- Stiffens the plate on which a robot's camera mast stands.
- Datum: underside of that plate (6.35 mm aluminium), at the mast's axis.
- The plate lies on two upright walls, 273.5 mm apart inside and welded to it along the corner. The ribs run from wall to wall.
- Front faces of the two ribs: 71 mm ahead of the axis and 66 mm behind it.
- Worst load: 300 N on the mast from any side, 715 mm above the datum.
- Mast cables cross underneath, from 53 mm below the datum.
- Welded aluminium here may carry 90 MPa.
- 60 a year.

The push makes 300 x 0.715 = 214 N m. From ahead or astern, the two ribs take it as a couple 137 mm apart, so each carries 1.56 kN near mid-span. Over 273.5 mm that bends a rib by 107 N m.

A flat strip on edge is the cheapest section for this. Laser-cut from 4.76 mm 5052, 50 mm deep, it has a section modulus of 1,983 mm³ and sees 54 MPa, inside the 90 that welded metal bears. The depth also stays above the cables.

A push from the side asks only about half as much. The upper corners are cut off by 6 mm, so that the rib clears the weld between wall and plate and sits tight against both.

CAD program (CadQuery, mm):

```python
"""Mast rib. Under the deck plate, from wall to wall, before and behind the mast's screws; it leads a push on the mast into the walls.

300 N on the mast, 715 above the deck plate's underside, from any side, give 54 MPa in the rib and under 30 in the welds, which bear 90.
Drawn lying down: x runs across the robot from the mast's axis, y up from the deck plate's underside, z astern from the rib's own front face."""

import cadquery as cq

WALL = 3.5
SKIRT_Y = 145
MAST_RIB_H = 50
PLATE = 4.76
HORN_Y = SKIRT_Y - WALL

half, corner = HORN_Y - PLATE, 6
side = [(half, -MAST_RIB_H), (half, -corner), (half - corner, 0)]
rib = (
    cq.Workplane("XY")
    .polyline([*side, *((-y, z) for y, z in side[::-1])])
    .close()
    .extrude(PLATE)
)

result = rib
```
